- Sits between a drone's battery and the flat plate that carries it, stopping slip and damping vibration.
- Datum: frame centre on the plate's top face; x right, y forward, mm, mirrored.
- Battery: 150 × 50, strapped down, pressing with 50 N at full thrust.
- Screw heads stand 1.65 proud, 5.7 across, at (32.5, 36) and (30, -40). The battery must not touch them.
- Plate windows to keep open: slanted back at 45°, 10.5 long. Inner front tips at y = -48.8 and -25.6 span x 4.3 to 12.8; tips at -4, 19.2 and 42.4 span x 5.8 to 17.3.
- The owner fits it without tools.
- 5,000 a year.

Closed-cell foam with an adhesive back grips the battery, sheds water and needs no fixings. At 3 mm thick it holds the battery 1.35 mm above the screw heads before it compresses. With roughly 3,800 mm² of foam, 50 N is only about 13 kPa, so little of that gap should be lost; the strap's squeeze is still to be tested.

The pad is about 129 mm long and 42 mm wide through the middle, which supports most of the battery. Its outline spreads near the posts but stops short of the screw heads, so it lies flat.

Five pairs of windows match those in the plate. They keep the openings clear and show the owner where to stick the pad. Outline and windows are cut in one stroke of a steel-rule die, and every corner is rounded by at least 1.5 mm.

The part in CadQuery (millimetres):

```python
"""Battery pad."""

import cadquery as cq

PAD_T = 3
SMALL_CHEVRON, LARGE_CHEVRON = (4.3, 12.8, -72), (5.8, 17.3, -4)
CHEVRON_L, CHEVRON_PITCH, CHEVRON_COUNT, CHEVRON_R = 10.5, 23.2, 3, (1.5, 3)
PAD_OUTLINE = [(0, -63, 2), (14.5, -76.5, 2.5), (16.5, -68, 6), (16.5, -54, 10), (22, -46, 8), (23.5, -37, 8), (21, -29.5, 10),
               (21, 23, 10), (26.5, 34, 3), (22, 39.5, 4), (15.5, 41, 6), (0, 55.5, 3)]


def flipped(corners):
    return [(-x, y, r) for x, y, r in reversed(corners)]


def whole(half):
    return half + flipped([corner for corner in half if corner[0]])


def rounded(corners):
    """A flat face through corners (x, y, radius)."""
    points = [corner[:2] for corner in corners]
    face = cq.Sketch().polygon(points + points[:1])
    for x, y, radius in corners:
        if radius:
            face = face.reset().vertices(cq.selectors.NearestToPointSelector((x, y, 0))).fillet(radius)
    return face.reset()


def chevrons():
    """The corners of the slanted windows of top plate and pad, from the tail forward."""
    windows, (sharp, blunt) = [], CHEVRON_R
    for inner, outer, first in (SMALL_CHEVRON, LARGE_CHEVRON):
        for k in range(CHEVRON_COUNT):
            tip, sweep = first + k * CHEVRON_PITCH, outer - inner
            right = [(inner, tip, sharp), (inner, tip - CHEVRON_L, blunt), (outer, tip - CHEVRON_L - sweep, sharp), (outer, tip - sweep, blunt)]
            windows += [right, flipped(right)]
    return windows


def pad_windows():
    """The pad ends short of the rearmost pair of windows."""
    return chevrons()[2:]


part = cq.Workplane("XY").placeSketch(rounded(whole(PAD_OUTLINE))).extrude(PAD_T)
for window in pad_windows():
    part = part.cut(cq.Workplane("XY").placeSketch(rounded(window)).extrude(PAD_T))

result = part
```
